- Keeps a beam's journal from sliding out of its collar on a vacuum lifter, one disc at each end of two journals: 1200 a year.
- Datum: middle of the collar, on the beam's axis.
- Collar: 95 outside, ends at ±30. It stands still.
- Journal: 80 diameter, ends at ±31.3, with a 50.6 square hole for the beam. Each end has four M5 threads, 13 deep, on a circle of 66, opposite the middles of the square's sides. The disc turns with it through 90°.
- Thrust washer between disc and collar: 94 outside, 80.3 inside, 1 thick.
- Beam: 50 square with corners of radius 6, painted, pushed through after the disc is on.
- A sliding pad carrier can come to 43.5 from the datum.
- Side force: 1.0 kN, from 600 kg hung 10° out of level along the beam. Slurry all round.

A flat ring is enough here: it is held on the journal's end and overhangs it to catch the washer.

The outside is 95, so it backs the whole 94 mm washer. The square window is 51.4, which is 0.4 wider than the journal's seat on each side. The beam passes freely, and bears in the journal, not on the disc's thin edge. With a window of 50.8, that would not be sure: it is only 0.1 wider than the seat on each side, the powder takes about 0.08 of it, and the screws don't centre the disc to within the rest. The 0.4 a side covers the coat and the 0.25 of play in the screw holes.

Side force hardly matters. Even if one disc takes the whole 1.0 kN, that is about 250 N on each of its four screws, or about 610 N with the lever: the washer presses 43.6 from the axis, the screws hold at 33, and the disc can heel on the journal at the window's edge, at 25.7. That is still little for an M5. The thickness of 6 comes from the screws: an M5 countersink is 2.9 deep and leaves 3.1 of steel under the head. Sunk heads also keep the outer face flat at 37.3, with the full 6 mm free to the pad carrier.

At so small a force mild steel S235 does. The disc is laser cut, its four holes are countersunk, and it is powder coated against the slurry.

The model, in OpenSCAD:

```openscad
// Pivot disc. The origin is on the beam's axis, on the face that lies against the journal,
// 31.3 from the middle of the collar; z points along the beam, away from the collar.

$fn = 192;

CLEAR = 5.5;  // M5
SUNK_HEAD = 2.24;
BEAM = 50;
SLIDE_WINDOW = BEAM + 1.4;  // 0.4 a side wider than the journal's seat, for the coat and the play in the screw holes
WINDOW_R = 4;
COLLAR_D = 95;
DISC_T = 6;
DISC_SCREW = 5;
DISC_SCREW_R = 33;
eps = 0.01;

// A rounded rectangle.
module rounded(width, height, radius) {
    offset(r = radius)
        square([width - 2 * radius, height - 2 * radius], center = true);
}

// For ISO 10642; the head is at z = 0 and the screw points down.
module countersink(size, depth) {
    head = SUNK_HEAD * size;
    rotate_extrude()
        polygon([
            [0, eps],
            [0, -depth - eps],
            [CLEAR / 2, -depth - eps],
            [CLEAR / 2, -(head - CLEAR) / 2],
            [head / 2, 0],
            [head / 2, eps]
        ]);
}

module pivot_disc() {
    difference() {
        cylinder(d = COLLAR_D, h = DISC_T);
        translate([0, 0, -eps])
            linear_extrude(DISC_T + 2 * eps)
                rounded(SLIDE_WINDOW, SLIDE_WINDOW, WINDOW_R);
        for (k = [0:3])
            rotate([0, 0, 90 * k])
                translate([DISC_SCREW_R, 0, DISC_T])
                    countersink(DISC_SCREW, DISC_T);
    }
}

pivot_disc();
```
